Two identical gears follow each other in a small toy gearbox, each free on a fixed 2 mm steel pin, and 400,000 are made a year. Each slows the drive 3 to 1 to the next axle. Along the pin, with zero at the inner face of this gear's large wheel, the housing leaves room from -6.2 to +3.2 mm. The incoming pinion, of 10 or 12 teeth with a shift of +0.3, drives the wheel between 0 and 3 mm, from 11.5 or 12 mm away. The outgoing 36-tooth wheel lies from -3.6 to -0.6 mm, with its axis 12 mm away and a shift of -0.3. All teeth are module 0.5 at 20 degrees. The slower gear passes on 38 mN m when the motor stalls; the faster one turns at 2,500 rpm.

With 12 mm centres in module 0.5 the teeth of a pair add up to 48, so 3 to 1 means 12 and 36. I mould both rings as one acetal piece, which needs no joint to carry the torque and runs on the steel pin with 0.12 mm of play.

At stall the small ring carries 38 / 3 = 12.7 N. Over the 3 mm mesh, with a form factor of 0.25, that is 34 MPa, well under acetal's strength. Its profile is shifted out by 0.3 to thicken the roots.

The small ring is 6 mm long, more than the mesh needs, so that the bore bears on 7.7 mm of pin and the wheel doesn't tilt. Beyond that the hub is relieved to 2.6 mm.

A solid wheel would shrink unevenly, so a recess leaves a 1.7 mm web inside a rim of similar thickness. The gates feed that web, and their stubs stay below the wheel's face.

CAD program (CadQuery, mm):

```python
"""Stepped gear."""

import math
import cadquery as cq

LEAN = math.tan(math.radians(1.5))  # draft of the wheel's recess and of the hub's relief
MODULE = 0.5
PINION_TEETH = 12
WHEEL_TEETH = 36
SHIFT = 0.3
BACKLASH = 0.1
WHEEL_WIDE = 3
PINION_WIDE = 6
WEB_D = 13.6
WEB = 1.7
AXLE_D = 2
AXLE_LAND = 7.7  # the length of a gear's bore; over it the hub is relieved


def polar(r, angle):
    return r * math.cos(math.radians(angle)), r * math.sin(math.radians(angle))


def toothed(teeth, module=MODULE):
    """An involute gear with a tooth on +X and fully rounded roots. Pinions are shifted out, and wheels in; the teeth are long, to stay in mesh over the bearings' play."""
    shift = SHIFT if teeth <= PINION_TEETH else -SHIFT
    pitch, alpha = module * teeth / 2, math.radians(20)
    base = pitch * math.cos(alpha)
    tip, foot, root = (pitch + module * (shift + share) for share in (0.95 if shift > 0 else 1.1, -1.05, -1.4))

    def involute(r):
        a = math.acos(min(base / r, 1))
        return math.tan(a) - a

    def half(r):
        thick = module * (math.pi / 2 + 2 * shift * math.tan(alpha)) - BACKLASH / 2
        return math.degrees(thick / (2 * pitch) + involute(pitch) - involute(r))

    def at(k, r, way):
        return polar(r, k * 360 / teeth + way * half(r))

    middle = (2 * max(base, foot) + tip) / 3
    outline = cq.Workplane("XY").moveTo(*at(0, foot, -1))
    for k in range(teeth):
        outline = (
            outline.threePointArc(at(k, middle, -1), at(k, tip, -1))
            .threePointArc(at(k, tip, 0), at(k, tip, 1))
            .threePointArc(at(k, middle, 1), at(k, foot, 1))
            .threePointArc(at(k + 0.5, root, 0), at(k + 1, foot, -1))
        )
    return outline.close()


long = PINION_WIDE
bore = (AXLE_D + 0.12) / 2
relief = min(WEB, AXLE_LAND - long)

# The bore, with the chamfer at its mouth and the hub's relief
axle_hole = (
    cq.Workplane("XZ")
    .polyline([
        (0, -long - 0.05),
        (bore + 0.35, -long - 0.05),
        (bore, -long + 0.3),
        (bore, relief),
        (1.3, relief),
        (1.3 + LEAN * (4 - relief), 4),
        (0, 4),
    ])
    .close()
    .revolve(360, (0, 0), (0, 1))
)

# The wheel's recess, around the hub
recess = (
    cq.Workplane("XZ")
    .polyline([
        (2.5 + LEAN * (5 - WEB), WEB),
        (WEB_D / 2, WEB),
        (WEB_D / 2 + LEAN * (4 - WEB), 4),
        (2.5 + LEAN, 4),
    ])
    .close()
    .revolve(360, (0, 0), (0, 1))
)

result = (
    toothed(WHEEL_TEETH)
    .extrude(WHEEL_WIDE)
    .union(toothed(PINION_TEETH).extrude(-long))
    .cut(axle_hole)
    .cut(recess)
)
```
